The drone needs a red marker light down its nose, visible from the ground ahead. An LED bar 8 mm wide and 80 mm high shines forward, and your part carries its light out through the skin.

Take the bar's front face and the bottom of the light as datum. The shell has an upright slot 5.36 mm wide and 88.5 mm high. Its outer skin lies 20.2 mm ahead of the bar at the bottom, 23.2 mm at 44 mm up and 5.1 mm at 88 mm up, on a smooth curve. The bar is bonded to the back of your part, centred on its height.

It sees rain, sun and knocks in transport, but no working load. We need 120 a year.

The part is a light guide that fills a slot, so a flat profile in red acrylic does the job. Laser cutting needs no tool at 120 a year and leaves a clear edge, which is the face the light leaves by.

It is 5 mm thick, which leaves 0.18 mm for adhesive on each side of the slot, and 88 mm high, 0.25 mm short at each end. Cast acrylic sold as 5 mm can measure anything from 4.1 to 5.9 mm, and over 5.36 mm it won't enter the slot. So gauge the sheet first and cut only from sheet of 4.8 to 5.2 mm, which keeps at least 0.08 mm for adhesive on each side.

The front edge is one arc through three points, 21.2, 24.2 and 6.1 mm ahead of the bar. That follows the nose and stands 1 to 3 mm proud of the skin, so the light also shows a little from the side. The back is straight and upright, so the LED bar bonds flat against it.

The model, in build123d:

```python
"""Nose lens, lying flat, in the drone's own measures.

x is the drone's y: the bar's front face is at x = -158, and ahead is toward -x.
y is the drone's z: the bottom of the light is at y = 399, and up is toward +y.
"""

import math
from build123d import *

ARM_Z = 439
BELLY_Z, SEAM_Z = 363, 382
BODY_ROWS = [
    (BELLY_Z, 95, 145, 152, 4.4, 64, 30, 22, 13),
    (368, 101, 152, 160, 4.6, 66, 31, 21, 13),
    (SEAM_Z, 104, 156, 166, 4.7, 68, 32, 21, 13),
    (410, 105, 157, 169, 4.7, 65, 31, 22, 15),
    (ARM_Z, 106.5, 158.5, 171.5, 4.7, 65, 26, 23, 18),
    (470, 104.5, 151, 169, 4.5, 68, 14, 21, 18),
    (492, 102, 145, 165, 4.2, 73, 5, 15, 14),
    (503, 100, 142, 162, 4.0, 75, 30, 10, 8),
    (514, 95, 138, 156, 3.8, 74, 58, 4, 1),
    (524, 80, 129, 138, 3.4, 62, 49, 0, 0),
    (532, 58, 102, 108, 2.9, 45, 35, 0, 0),
    (537, 26, 50, 52, 2.4, 20, 15, 0, 0),
]
LENS_T, LENS_Z, LENS_BACK = 5, (399, 487), 158


def fair(rows, count):
    """Rows at even steps, on curves through the given rows that never overshoot them."""
    steps = [math.hypot(b[0] - a[0], max(abs(v - u) for u, v in zip(a[1:4], b[1:4]))) for a, b in zip(rows, rows[1:])]
    rates = [[(v - u) / h for u, v in zip(a, b)] for a, b, h in zip(rows, rows[1:], steps)]
    slopes = [rates[0], *([2 * p * q / (p + q) if p * q > 0 else 0 for p, q in zip(a, b)] for a, b in zip(rates, rates[1:])), rates[-1]]
    out = []
    for i in range(count):
        s, k = i * sum(steps) / (count - 1), 0
        while k < len(steps) - 1 and s > steps[k]:
            s, k = s - steps[k], k + 1
        t, h = s / steps[k], steps[k]
        out.append([(1 + 2 * t) * (1 - t) ** 2 * a + t * (1 - t) ** 2 * h * p + t * t * (3 - 2 * t) * b + t * t * (t - 1) * h * q
                    for a, b, p, q in zip(rows[k], rows[k + 1], slopes[k], slopes[k + 1])])
    return out


def body_row(z):
    rows = fair(BODY_ROWS, 400)
    a, b = next((a, b) for a, b in zip(rows, rows[1:]) if b[0] >= z)
    return [u + (v - u) * (z - a[0]) / (b[0] - a[0]) for u, v in zip(a, b)]


def lens_outline():
    """(y, z) corners of the nose lens: three on its arc, then its back."""
    low, high = LENS_Z
    arc = [(-(row := body_row(z))[2] - row[7] - 1, z) for z in (low, (low + high) / 2, high)]
    return [(round(y, 1), z) for y, z in arc] + [(-LENS_BACK, high), (-LENS_BACK, low)]


*arc, top, bottom = lens_outline()
with BuildPart() as lens:
    with BuildSketch():
        with BuildLine():
            ThreePointArc(*arc)
            Polyline(arc[2], top, bottom, arc[0])
        make_face()
    extrude(amount=LENS_T)

result = lens.part
```
